- Frame that carries a steering servo's working parts.
- Heights (mm) from the servo's underside, x from its middle. Covers meet it at 6.5 and at 19.6, where it is 30 × 13.6. The lower cover's lip rises 0.5 into it, 0.6 in from the edge; the upper cover has a recess 0.5 high for its lip, 0.55 in from the edge.
- Motor: Ø12, 10 over flats, 15 long, Ø4 front boss; axis x -6.4, front at 17.1. Its Ø2.85 pinion reaches 19.1.
- Sensor: Ø9 × 3.5, top at 17.1, x 7.5; Ø1.2 peg at x 9.9, y 2.4; its Ø1.5 shaft rises into the output gear. Two Ø1.4 × 3 screws with Ø4 flanges clamp it from below, at x 2.33, y ±2.63.
- Circuit board: 0.8 thick, underside at 7.0, x 0 to 13.6; 10.8 wide, but 8.4 up to x 1.1 and 5.9 beyond x 11.
- Pins: Ø1.5 at x -0.1, foot at 17.7; Ø0.8 at x -6.85, foot at 19.75.
- Output gear: Ø3.68 bore at x 7.5, underside at 24.6; 67 N sideways at 25.6.
- Wheels on x -0.1: Ø10.9 at 18.3 to 19.1, meshing with the motor's pinion; Ø11.2 at 21.95 to 24.35.
- Wheel on x -6.85: Ø10.85 at 20.35 to 21.65.
- The Ø10.9 and Ø10.85 wheels' gears have Ø3.6 recesses underneath, up to 19.35 and 21.0, for the bosses that hold the pins.
- Four Ø1.4 screws pass through, 26 × 9.8 apart.
- 200,000 a year.

Motor and sensor come from below and gears from above, so I put one deck, 1 mm thick, across a case open at both ends. Moulded in ABS, it holds every axis in a single piece, and the two mould halves core it from either side.

The far pin stands almost over the motor's pinion. A hood with its roof from 19.25 to 20.1 carries it, and one side is cut away so that the first wheel reaches the pinion.

The output runs on a 3.6 mm boss, hollow for the sensor's shaft. The Ø11.2 wheel passes 0.17 mm away, so it can't grow. Alone it would see 67 × 7.5 / 4.7 = 107 MPa at the deck, far above ABS. Three gussets brace it from the deck up to 24.55, where it then sees 16 MPa.

Below the deck, ribs hold the motor's flats and grip the sensor. The four long screws run through 1.6 mm holes in corner posts; the sensor's two form their threads in bosses beside it.

The part in CadQuery (millimetres):

```python
"""Middle case."""

import math
import cadquery as cq

LENGTH, WIDTH, CORNER = 30, 13.6, 0.6  # at the upper seam, where it is widest
DRAFT = 0.6
LOW_SEAM, HIGH_SEAM = 6.5, 19.6
SCREW_X = 13
SCREW_Y = 4.9
OUTPUT_X = 7.5
# Tips are diameters. Beside each pair: its tooth force at the motor's 6 V stall, then the root stress of pinion and wheel
STAGES = [
    dict(module=0.3, pressure=25, pinion=7, wheel=35, centres=6.3, shift=0.4, pinion_tip=2.85, wheel_tip=10.9, backlash=0.03),  # 2.7 N, 23 and 24 MPa; module 0.3 is the finest hob
    dict(module=0.3, pressure=28, pinion=10, wheel=36, centres=6.75, shift=0.45, pinion_tip=3.77, wheel_tip=10.85, backlash=0.045),  # 8 N, 28 and 56 MPa
    dict(module=0.3, pressure=28, pinion=9, wheel=36, centres=6.75, shift=0.45, pinion_tip=3.46, wheel_tip=11.2, backlash=0.035),  # 28 N, 63 and 81 MPa
    dict(module=0.5, pressure=27, pinion=9, wheel=21, centres=7.6, shift=0.35, pinion_tip=5.74, wheel_tip=11.3, backlash=0.05),  # 58 N, 63 and 69 MPa
]
MIDDLE_X = OUTPUT_X - STAGES[3]["centres"]
FAR_X, MOTOR_X = MIDDLE_X - STAGES[2]["centres"], MIDDLE_X - STAGES[0]["centres"]
MIDDLE_PIN_PRESS = 0.02
FAR_PIN_PRESS = 0.01
END_PLAY, WHEEL_GAP = 0.05, 0.3  # at each thrust face, and between wheels that overlap: half of the gap is left when they float together
DECK_Z, DECK_T = 18.1, 1  # the gear deck's top, and its thickness
MIDDLE_PIN_D = 1.5
MIDDLE_PIN_Z = 17.7
FAR_PIN_D = 0.8
FAR_PIN_Z = 19.75
FIRST_Z = 18.3
FIRST_HUB_H = 1.75
SECOND_Z, SECOND_FACE = FIRST_Z + FIRST_HUB_H + WHEEL_GAP, 1.3
THIRD_Z, THIRD_FACE = SECOND_Z + SECOND_FACE + WHEEL_GAP, 2.4
OUTPUT_Z = THIRD_Z + THIRD_FACE + WHEEL_GAP - END_PLAY
FIRST_RECESS_H = 1.05
SECOND_RECESS_H = 0.65
WALL, RIB, INNER_R, GAP = 1.1, 1.2, 0.3, 0.1
LIP_H, LIP_INSET, LIP_PLAY = 0.5, 0.55, 0.05
POST_MARGIN = 1.85
LEAD_IN = 0.3
BEARING_LEAD_IN = 0.2
CLEAR_D = 1.6
PILOT_D = 1.1
SOCKET_BOSS_D = 3.2
HOOD_D, HOOD_Z, HOOD_ROOM_Z = 6.3, 20.1, 19.25  # carries the far pin over the motor's pinion
BOSS_D, BOSS_TOP, BOSS_BORE = 3.6, 26.55, 1.75  # the output's lower bearing
GUSSET_R, THRUST_R = 5.8, 2.9  # the gussets' tops are the output's lower thrust faces
MOTOR_RIB_PITCH, MOTOR_RIB_Z, MOTOR_SEAT_PLAY, POCKET_PLAY, POT_PRESS = 4, 9, 0.02, 0.05, 0.03
LEDGE_PLACES, LEDGE_Y, BOARD_STOP_Y = (3, OUTPUT_X), 4.9, 4.5
POT_SCREW_L = 3
POT_SCREW_R = 5.8
POT_SCREW_ANGLE = 27
POT_BOSS_D = 3
MOTOR_D = 12
MOTOR_FLATS = 10
MOTOR_BOSS_D = 4
POT_D = 9
POT_H = 3.5
PEG_D = 1.2
PEG_AT = (2.4, 2.4)
UNDER_DECK = DECK_Z - DECK_T
POT_SCREWS = [
    (
        OUTPUT_X - POT_SCREW_R * math.cos(math.radians(POT_SCREW_ANGLE)),
        side * POT_SCREW_R * math.sin(math.radians(POT_SCREW_ANGLE)),
    )
    for side in (-1, 1)
]
BOARD_T = 0.8
BOARD_Z = LOW_SEAM + LIP_H
SCREWS = [(sx * SCREW_X, sy * SCREW_Y) for sx in (-1, 1) for sy in (-1, 1)]


def lean(height, angle=DRAFT):
    """How far a drafted wall leans over that height."""
    return height * math.tan(math.radians(angle))


def level(z):
    return cq.Workplane("XY", origin=(0, 0, z))


LOW_INSET = lean(HIGH_SEAM - LOW_SEAM)  # how much narrower each side is at the lower seam


def outline(inset=0.0):
    """The case's plan, set in from its widest."""
    return (
        cq.Sketch()
        .rect(LENGTH - 2 * inset, WIDTH - 2 * inset)
        .vertices()
        .fillet(max(CORNER - inset, 0.3))
    )


def room_plan(inset, margin):
    """A cross between the walls that leaves that margin around the case screws."""
    return (
        cq.Sketch()
        .rect(LENGTH - 2 * inset, 2 * (SCREW_Y - margin))
        .rect(2 * (SCREW_X - margin), WIDTH - 2 * inset)
        .clean()
        .vertices("not (>X or <X or >Y or <Y)")
        .fillet(margin)
        .reset()
        .vertices(">X or <X or >Y or <Y")
        .fillet(INNER_R * 1.5)
        .reset()
    )


def room(mouth, end, inset):
    """The room between the walls and the four screw posts, from the height of its mouth to that of its end."""
    closer = lean(abs(end - mouth))
    return (
        level(mouth)
        .placeSketch(
            room_plan(inset, POST_MARGIN),
            room_plan(inset + closer, POST_MARGIN + closer).moved(cq.Location((0, 0, end - mouth))),
        )
        .loft(ruled=True)
        .edges(">Z" if end > mouth else "<Z")
        .fillet(INNER_R)
    )


def side_ribs(places, y, height):
    """A rib under the deck on each long wall at each x, reaching in as far as y."""
    reach = WIDTH / 2 - WALL / 2 - LOW_INSET - y
    return (
        level(UNDER_DECK)
        .pushPoints([(x, side * (y + reach / 2)) for x in places for side in (-1, 1)])
        .rect(RIB, reach)
        .extrude(-height, taper=DRAFT)
    )


def centre_rib(x0, x1, height, width=RIB):
    return (
        level(UNDER_DECK)
        .moveTo((x0 + x1) / 2, 0)
        .rect(x1 - x0, width)
        .extrude(-height, taper=DRAFT)
    )


def drafted(diameter, height):
    """A round boss or core pin that rises from z = 0 and has that diameter at its tip."""
    return cq.Workplane(obj=cq.Solid.makeCone(diameter / 2 + lean(height), diameter / 2, height))


def socket(diameter, depth, lead_in=LEAD_IN, angle=30):
    """A hole that goes up from z = 0, with a lead-in at its mouth."""
    r = diameter / 2
    return (
        cq.Workplane("XZ")
        .polyline([(0, 0), (r + lean(lead_in, angle), 0), (r, lead_in), (r, depth), (0, depth)])
        .close()
        .revolve(360, (0, 0, 0), (0, 1, 0))
    )


def pilot_hole(depth):
    """A cored hole for a thread-forming screw, going up from z = 0."""
    r = PILOT_D / 2
    return (
        cq.Workplane("XZ")
        .polyline([(0, 0), (CLEAR_D / 2, 0), (r - lean(LEAD_IN), LEAD_IN), (r - lean(depth), depth), (0, depth)])
        .close()
        .revolve(360, (0, 0, 0), (0, 1, 0))
    )


def middle_skin():
    return level(HIGH_SEAM).placeSketch(outline()).extrude(LOW_SEAM - HIGH_SEAM, taper=DRAFT)


def hood_clearance():
    """The room that the first wheel needs on its way down past the hood."""
    r, height = STAGES[0]["wheel_tip"] / 2 + GAP, THIRD_Z - DECK_Z
    return cq.Workplane(obj=cq.Solid.makeCone(r, r + lean(height), height)).translate((MIDDLE_X, 0, DECK_Z))


ledge = BOARD_Z + BOARD_T + GAP
first_seat, second_seat = FIRST_Z + FIRST_RECESS_H - END_PLAY, SECOND_Z + SECOND_RECESS_H - END_PLAY
end_wall = LENGTH / 2 - WALL / 2 - LOW_INSET

# Stepped seams, and a room on each side of the gear deck
case = (
    middle_skin()
    .union(level(HIGH_SEAM).placeSketch(outline(LIP_INSET + LIP_PLAY)).extrude(LIP_H))
    .cut(level(LOW_SEAM).placeSketch(outline(LOW_INSET + LIP_INSET)).extrude(LIP_H))
    .cut(room(HIGH_SEAM + LIP_H, DECK_Z, WALL))
    .cut(room(LOW_SEAM, UNDER_DECK, LOW_INSET + WALL))
)

# On the deck: the hood with the far pin, the middle pin's boss and the output's bearing
hood = (
    drafted(HOOD_D, HOOD_Z - DECK_Z)
    .translate((MOTOR_X, 0, DECK_Z))
    .union(level(HOOD_Z).moveTo(FAR_X, 0).circle(SOCKET_BOSS_D / 2).extrude(second_seat - HOOD_Z))
    .cut(hood_clearance())
)
motor_seat = socket(MOTOR_BOSS_D + MOTOR_SEAT_PLAY, HOOD_ROOM_Z - UNDER_DECK, BEARING_LEAD_IN)
case = (
    case.union(hood)
    .cut(motor_seat.translate((MOTOR_X, 0, UNDER_DECK)))
    .union(drafted(SOCKET_BOSS_D, first_seat - DECK_Z).translate((MIDDLE_X, 0, DECK_Z)))
)
for x, diameter, mouth, floor in (
    (MIDDLE_X, MIDDLE_PIN_D - MIDDLE_PIN_PRESS, first_seat, MIDDLE_PIN_Z),
    (FAR_X, FAR_PIN_D - FAR_PIN_PRESS, second_seat, FAR_PIN_Z),
):
    pin_hole = socket(diameter, mouth - floor, LEAD_IN / 2).rotate((0, 0, 0), (1, 0, 0), 180)
    case = case.cut(pin_hole.translate((x, 0, mouth)))
thrust = OUTPUT_Z - END_PLAY
bearing = (
    level(thrust)
    .moveTo(OUTPUT_X, 0)
    .circle(BOSS_D / 2)
    .extrude(BOSS_TOP - thrust)
    .edges(">Z")
    .chamfer(BEARING_LEAD_IN)
)
case = case.union(drafted(BOSS_D, thrust - DECK_Z).translate((OUTPUT_X, 0, DECK_Z))).union(bearing)
for angle, reach in ((-90, GUSSET_R), (0, LENGTH / 2 - OUTPUT_X - WALL + GAP), (90, GUSSET_R)):  # gussets tie it to three walls
    gusset = (
        cq.Workplane("XY", origin=(OUTPUT_X, 0, DECK_Z))
        .moveTo(reach / 2, 0)
        .rect(reach, RIB + 2 * lean(thrust - DECK_Z))
        .workplane(offset=thrust - DECK_Z)
        .moveTo(THRUST_R / 2, 0)
        .rect(THRUST_R, RIB)
        .loft()
    )
    case = case.union(gusset.rotate((OUTPUT_X, 0, 0), (OUTPUT_X, 0, 1), angle))
case = case.cut(drafted(BOSS_BORE, BOSS_TOP - UNDER_DECK).translate((OUTPUT_X, 0, UNDER_DECK)))

# Under the deck: ribs that hold the motor and the potentiometer, and ledges for the board
motor_end = MOTOR_D / 2 + POCKET_PLAY
wall_x = MOTOR_X + motor_end + RIB / 2
pot_r = POT_D / 2 - POT_PRESS  # the ribs' draft leads it in, and their roots grip it
motor_ribs = [MOTOR_X - MOTOR_RIB_PITCH / 2, MOTOR_X + MOTOR_RIB_PITCH / 2]
case = (
    case.union(side_ribs(motor_ribs, MOTOR_FLATS / 2 + POCKET_PLAY, UNDER_DECK - MOTOR_RIB_Z))
    .union(centre_rib(-end_wall, MOTOR_X - motor_end, UNDER_DECK - MOTOR_RIB_Z))
    .union(centre_rib(wall_x - RIB / 2, wall_x + RIB / 2, POT_H - END_PLAY, WIDTH - WALL))
    .union(centre_rib(OUTPUT_X + pot_r, end_wall, POT_H))
)
for x, y in zip(LEDGE_PLACES, (LEDGE_Y, pot_r)):
    case = case.union(side_ribs([x], y, UNDER_DECK - ledge))
case = case.union(side_ribs([wall_x], BOARD_STOP_Y, UNDER_DECK - BOARD_Z))

boss_h = POT_H - END_PLAY  # short, so that the screws' flanges clamp the potentiometer first
boss_x = POT_SCREWS[0][0]
webs = (
    level(UNDER_DECK)
    .pushPoints([((wall_x + boss_x) / 2, y) for _, y in POT_SCREWS])
    .rect(boss_x - wall_x, POT_BOSS_D - RIB)
    .extrude(-boss_h, taper=DRAFT)
)
bosses = (
    level(UNDER_DECK)
    .pushPoints(POT_SCREWS)
    .circle(POT_BOSS_D / 2)
    .extrude(-boss_h, taper=DRAFT)
    .union(webs)
    .cut(drafted(2 * pot_r, POT_H).translate((OUTPUT_X, 0, UNDER_DECK - POT_H)))
)
case = case.union(bosses)
for x, y in POT_SCREWS:
    case = case.cut(pilot_hole(POT_SCREW_L + 0.5).translate((x, y, UNDER_DECK - boss_h)))
case = case.cut(socket(PEG_D + POCKET_PLAY, DECK_T).translate((OUTPUT_X + PEG_AT[0], PEG_AT[1], UNDER_DECK)))
for x, y in SCREWS:
    case = case.cut(drafted(CLEAR_D, HIGH_SEAM - LOW_SEAM).translate((x, y, LOW_SEAM + LIP_H)))

result = case
```
